Children of six hold this toy's remote control; you design its rear shell. X is across from the middle, Y up from the lower edge, Z backward from the seam; mm.

- Front shell: outline 150 × 85.5, with 4.8 bosses for 2.3 × 8 screws at (±58.5, 72) and (±64.5, 12.5). Each boss ends in a spigot that stands 1 past the seam.
- Circuit board: its rear face lies at Z −1.5 and needs backing; a key press is 3 N.
- Two AA cells, 14.5 × 50.5 at most, side by side about (0, 27). Their contacts are 0.4 plates at X ±27.7: one 26 wide, and two 11 wide with solder tags.
- Cell door: 78 × 34 × 1.6, flush, with screw cups 7.4 across and 2 deep at (±34, 27). It must need a tool, and its screws stay captive.
- Lamp: 5 across, pointing out of the top edge at X 0, Z 0.
- 60,000 a year.

The cells set the depth. With 14.9 mm for them, 1.6 mm for the door and 2.1 mm between bay and seam, the shell comes to 18.6 mm. It is an ABS tray with 2 mm walls, bevelled at the back for small hands.

The bay is part of the moulding. The contacts slide down T-shaped slots at its ends. The end walls take the cells' push, and lips hold the contacts when the cells are out, so they need no screws. Slits in the floor let the two solder tags through to the board's side.

Seven posts reach 1.5 mm past the seam and back the board. They are spread under the keys, so that a 3 N press bows it little.

The door lies in a recess of its own thickness. Under each of its screws the shell has room for a retaining washer, a clear way for the thread and then a pilot. Half of the lamp's hole is a notch in the top edge, so the lamp is trapped when the shells close.

CAD program (CadQuery, mm):

```python
"""Rear shell of the remote control. Its posts back the circuit board.
It is drawn with Z backward from the seam and mirrored at the end, so the finished solid's back lies at Z -18.6."""

import math
import cadquery as cq

WALL = 2.0
RIB = 1.2
DRAFT = 1.5
BOSS_DRAFT = 0.7
BORE_DRAFT = 0.6
GATE_ROOM = 0.6  # in front of a neighbour's gate
PILOT_D = 1.9
CLEAR_D = 2.6
WELL_D = 5.0
BOSS_D = 4.8
WELL_BOSS_D = 7.4
SEAT, SPIGOT = 2.4, 1.0
DOOR_T, DOOR_SCREW_L, DOOR_NECK, RETAINER = 1.6, 12, (1.6, 7.2), (4, 0.4)
HANDSET = [(31.5, 84), (34, 85.5), (58.5, 85.5), (68, 71.5), (65, 57), (75, 12), (66.5, 0), (41, 0), (35, 5)][::-1]
HANDSET_BACK = 18.6
HANDSET_SCREWS = [(58.5, 72), (-58.5, 72), (64.5, 12.5), (-64.5, 12.5)]
MAT_Z = 3.1
IR_LAMP_Y = 77.7
BAY, BAY_Y, HANDSET_DOOR_SCREWS = (55.4, 30), 27, [(34, 27), (-34, 27)]  # for two AA cells, over the contacts' slots
HANDSET_DOOR, DOOR_CUP, BAY_TOP = (78, 34), (7.4, 2), HANDSET_BACK - DOOR_T  # the door lies flush, and its screws are sunk
CONTACT_W = 11
CONTACT_SLOT = 1
CONTACT_LIP = 1.4
CONTACT_TAG = 3
AA_D = 14.3


def tan(degrees):
    return math.tan(math.radians(degrees))


def both(points):
    """Points and their images across the Y axis."""
    return [(s * x, y) for x, y in points for s in (1, -1)]


def symmetric(points):
    """A closed outline from its +X half."""
    return [*points, *[(-x, y) for x, y in points[::-1] if x]]


def post(at, d, z0, z1, draft=0.0):
    """A round post or hole along Z, d across at z0, narrowing toward z1 by the draft."""
    base, way = cq.Vector(at[0], at[1], z0), cq.Vector(0, 0, math.copysign(1, z1 - z0))
    high = abs(z1 - z0)
    if draft:
        return cq.Solid.makeCone(d / 2, d / 2 - high * tan(draft), high, base, way)
    return cq.Solid.makeCylinder(d / 2, high, base, way)


def grown(points, by):
    """A polygon with every side moved outward."""
    sides = list(zip(points, [*points[1:], points[0]]))
    way = by * math.copysign(1, sum(a[0] * b[1] - a[1] * b[0] for a, b in sides))
    normals = [cq.Vector(b[1] - a[1], a[0] - b[0], 0).normalized() for a, b in sides]
    return [
        (cq.Vector(p[0], p[1], 0) + (m + n) * (way / (1 + m.dot(n)))).toTuple()[:2]
        for p, m, n in zip(points, [normals[-1], *normals], normals)
    ]


def outline(points, z=0.0, radius=0.0):
    wire = cq.Wire.makePolygon([cq.Vector(x, y, z) for x, y in points], close=True)
    if not radius:
        return wire
    face = cq.Face.makeFromWires(wire)
    return face.fillet2D(radius, face.Vertices()).outerWire()


def prism(points, z0, z1, draft=1.0, radius=0.0, grow=0.0):
    """A polygon at z0 carried to z1, narrowing by the draft; grow moves its sides outward first."""
    less = abs(z1 - z0) * tan(draft)
    wires = [
        outline(grown(points, by), z, radius and max(radius + by, 0.3))
        for by, z in ((grow, z0), (grow - less, z1))
    ]
    return cq.Solid.makeLoft(wires, True)


def turned(at, profile):
    """A solid of revolution about a vertical axis, from (radius, z) points."""
    return (
        cq.Workplane("XZ", origin=(at[0], at[1], 0))
        .polyline(profile)
        .close()
        .revolve(360, (0, 0, 0), (0, 1, 0))
        .val()
    )


def around(at, x, y):
    """The outline of an oblong x by y about a point."""
    x0, x1, y0, y1 = at[0] - x / 2, at[0] + x / 2, at[1] - y / 2, at[1] + y / 2
    return [(x0, y0), (x1, y0), (x1, y1), (x0, y1)]


def pillar(at, z0=0.0, d=BOSS_D):
    """A boss under a shell's roof, whose free end is at z0."""
    return post(at, d, z0, 50, -BOSS_DRAFT)


def well(at):
    """The well that a screw's head sinks into."""
    return post(at, WELL_D, SEAT, 50, -BOSS_DRAFT)


def spigot_seat(at):
    """The recess for the other half's spigot, and the screw's clearance hole."""
    return turned(at, [
        (0, 0),
        (BOSS_D / 2 + 0.15, 0),
        (BOSS_D / 2 - 0.05, SPIGOT),
        (CLEAR_D / 2, SPIGOT),
        (CLEAR_D / 2, SEAT + 1),
        (0, SEAT + 1),
    ])


def bore(at, d, z0, z1, draft=BORE_DRAFT, lead=0.3):
    """A cored hole, d across behind its lead-in at z0."""
    way = math.copysign(1, z1 - z0)
    return turned(at, [
        (0, z0),
        (d / 2 + lead, z0),
        (d / 2, z0 + way * lead),
        (d / 2 - abs(z1 - z0) * tan(draft), z1),
        (0, z1),
    ])


def door_boss(points, z):
    return prism(points, z + DOOR_T - DOOR_SCREW_L - 1.8, 45, -1)


def handset_form():
    """A tray with a bevelled edge."""
    points, edge = symmetric(HANDSET), HANDSET_BACK - 2.5
    tray = prism(points, 0, edge, DRAFT, 3)
    return tray.fuse(prism(points, edge, HANDSET_BACK, 35, 3, -edge * tan(DRAFT)))


def lamp_rib():
    """The infrared lamp's flange lies between this rib and the board's edge."""
    return prism(around((0, IR_LAMP_Y + 1.7), 12, RIB), 0, 45, -BORE_DRAFT)


def lamp_notch():
    return cq.Workplane("XZ", origin=(0, 87, 0)).circle(2.55).extrude(87 - IR_LAMP_Y).val()


def cell_bay(grow=0.0):
    length = BAY[0] if grow else BAY[0] - 2 * (CONTACT_SLOT + CONTACT_LIP)
    return prism(around((0, BAY_Y), length, BAY[1]), BAY_TOP - AA_D - 0.6 - grow, HANDSET_BACK + 1, -0.7, 0, grow)


def door_recess(grow=0.0):
    return prism(around((0, BAY_Y), *HANDSET_DOOR), BAY_TOP - grow, HANDSET_BACK + 1, -2, 4, grow + 0.15)


def contact_slots():
    """T-slots in the bay's ends, which the contacts slide down behind their lips; the two single ones have a slit in the floor for their tags."""
    floor, end = BAY_TOP - AA_D - 0.6, BAY[0] / 2 - CONTACT_SLOT / 2
    cells = [BAY_Y + way * BAY[1] / 4 for way in (1, -1)]
    plates = [
        around((end, BAY_Y), CONTACT_SLOT, CONTACT_W + BAY[1] / 2),
        *[around((-end, y), CONTACT_SLOT, CONTACT_W) for y in cells],
    ]
    necks = [around((way * (end - 1.5), y), 3, CONTACT_W - 3) for way in (1, -1) for y in cells]
    slits = [
        cq.Workplane("XY", origin=(-end, y, -1)).rect(CONTACT_SLOT, CONTACT_TAG + 0.4).extrude(floor + 1).val()
        for y in cells
    ]
    return [*[prism(points, floor, HANDSET_BACK, -BORE_DRAFT) for points in plates + necks], *slits]


def handset_room(inset=WALL):
    return prism(symmetric(HANDSET), 0, HANDSET_BACK - inset, 4, 3, -inset).cut(
        cell_bay(inset * 0.7),
        door_recess(inset * 0.7),
        *[
            post(at, DOOR_CUP[0] + inset * 1.6, BAY_TOP - DOOR_CUP[1] - inset * 0.8, 30, -1)
            for at in HANDSET_DOOR_SCREWS
        ],
    )


props = [*both([(33, 58.5), (46, 27)]), (0, 58.5)]
cup_floor = BAY_TOP - DOOR_CUP[1]

# the hollow, less its bosses and ribs
room = handset_room().cut(
    *[pillar(at, 0, WELL_BOSS_D) for at in HANDSET_SCREWS],
    lamp_rib(),
    *[pillar(at, 0, 3) for at in props],
    *[door_boss(around(at, 8, 4.8), cup_floor) for at in both([(32.5, BAY_Y)])],
)
back = handset_form().cut(room).clean()
back = back.cut(*[well(at) for at in HANDSET_SCREWS], *[spigot_seat(at) for at in HANDSET_SCREWS]).clean()

# posts behind the circuit board
back = back.fuse(
    *[post(at, 3, 0, 1.6 - MAT_Z, 1) for at in props],
    *[post(at, 3, 1.5, 1.6 - MAT_Z, 1) for at in both([(14, BAY_Y)])],
).clean()

# battery bay, door and lamp
back = back.cut(
    cell_bay(),
    door_recess(),
    *contact_slots(),
    lamp_notch(),
    *[post(at, DOOR_CUP[0] + 0.4, cup_floor, HANDSET_BACK, -1) for at in HANDSET_DOOR_SCREWS],
).clean()
back = back.cut(
    prism(around((0, BAY_Y + HANDSET_DOOR[1] / 2), 7, 2 * GATE_ROOM), BAY_TOP, HANDSET_BACK, -2, grow=0.15)
).clean()  # for the door's gate

# captive door screws: the pilot, a clear way for the thread, and room for the washer
neck_end = cup_floor + DOOR_T - DOOR_NECK[1] + 0.3
for at in HANDSET_DOOR_SCREWS:
    back = back.cut(bore(at, PILOT_D, neck_end, cup_floor + DOOR_T - DOOR_SCREW_L - 0.6)).clean()
    back = back.cut(
        post(at, PILOT_D + 0.6, neck_end, cup_floor, -BORE_DRAFT),
        post(at, RETAINER[0] + 0.4, cup_floor - RETAINER[1] - 0.1, cup_floor),
    ).clean()

result = cq.Workplane(obj=back).mirror("XY")
```
